A small toy drives on two of these, so 200,000 are needed a year. Each sits on the end of a steel axle and carries a soft tyre. Distances run along the axle from the toy's swivel axis.
- Axle end: 2 mm, knurled, ending at 18.3 mm. It must set the wheel's place by itself.
- Wheel centre: 15 mm.
- The carrier's side face is at 10.5 mm. Only the two wheels' hubs keep the axle from shifting lengthwise, so a hub may run on this face, with a little play; the rim and tyre must not touch it.
- Tyre: 8 mm wide, 19.4 mm bore at its middle and 19.1 mm at its edges. It is stretched on and must stay centred.
- The wheel turns with its carrier in a well of 25 mm radius.
- Load: 2 N on the wheel, and 60 mN m if the motor stalls against it.
- Indoors, with dust and hair.

The axle's end is the only reference, so the bore is blind: 7.6 mm deep, with 1 mm of floor. Pushed home, the wheel stands at 15 mm, and its hub ends 0.2 mm short of the carrier. When the axle shifts by that much, the hub's open end runs on the carrier, and the rim and tyre are still 0.3 mm clear. The bore is 1.95 mm, and the knurl bites into it and carries the stall torque.

PP is cheap, tough enough to be pressed over a knurl without cracking, and light. The rim is 20 mm across in the middle and 19.7 mm at the edges. This crown matches the tyre's bore and keeps it centred, and it gives the mould its draft, since the halves part there.

A solid disc would sink and cool slowly. Dishing it from both sides leaves a 1.4 mm web, a rim of about 1.5 mm and a 5 mm hub. The gate is on the hub's closed end, where no part runs.

The model, in build123d:

```python
"""Drive wheel. The origin is its centre, 15 mm from the swivel axis; z runs along the axle, away from the carrier."""

from math import radians, tan
from build123d import *

WALL = 1.5
DRAFT = 1
PRESS_D = 1.95
BORE_FLOOR = 1
WHEEL_W = 8
TRACK = 30
WHEEL_RIM_D = 20
HUB_D = 5
CUT = Mode.SUBTRACT


def lean(height, angle=DRAFT):
    return abs(height) * tan(radians(angle))


def section(points, plane=Plane.XY):
    """A polygon; a third number rounds that corner."""
    with BuildSketch(plane) as sketch:
        Polygon(*[p[:2] for p in points], align=None)
        for p in points:
            if len(p) > 2:
                fillet(sketch.vertices().sort_by_distance((p[0], p[1], 0))[0], p[2])
    return sketch.sketch


def turned(points, at=(0, 0), mode=Mode.ADD):
    """Revolves a section of (radius, z) about the upright axis through at."""
    revolve(section(points, Plane.XZ).moved(Location(at)), Axis((*at, 0), (0, 0, 1)), mode=mode)


def cone(d, wide, narrow, at=(0, 0), mode=Mode.ADD, draft=DRAFT):
    """A round boss or room, d across at the height wide, drafted toward the height narrow."""
    turned([(0, wide), (d / 2, wide), (d / 2 - lean(wide - narrow, draft), narrow), (0, narrow)], at, mode)


def blind_bore(d, mouth, floor, edge=0.3):
    """A hub's bore, whose floor stops the shaft."""
    lead = edge if floor > mouth else -edge
    turned([(0, mouth), (d / 2 + edge, mouth), (d / 2, mouth + lead), (d / 2, floor), (0, floor)], mode=CUT)


AXLE_L = TRACK + WHEEL_W + 0.6 - 2 * BORE_FLOOR


def spoked_disc(rim_r, width, hub_length):
    """Dishes a wheel on both sides to a web, and gives it its hub."""
    for way in (1, -1):
        cone(2 * rim_r, way * width / 2, way * 0.7, mode=CUT, draft=2)
        cone(HUB_D, way * 0.7, way * hub_length / 2)


r, half = WHEEL_RIM_D / 2, WHEEL_W / 2
with BuildPart() as wheel:
    turned([(0, -half), (r - 0.15, -half), (r, 0), (r - 0.15, half), (0, half)])
    spoked_disc(r - WALL, WHEEL_W, WHEEL_W + 0.6)
    blind_bore(PRESS_D, -half - 0.3, (AXLE_L - TRACK) / 2)

result = wheel.part
```
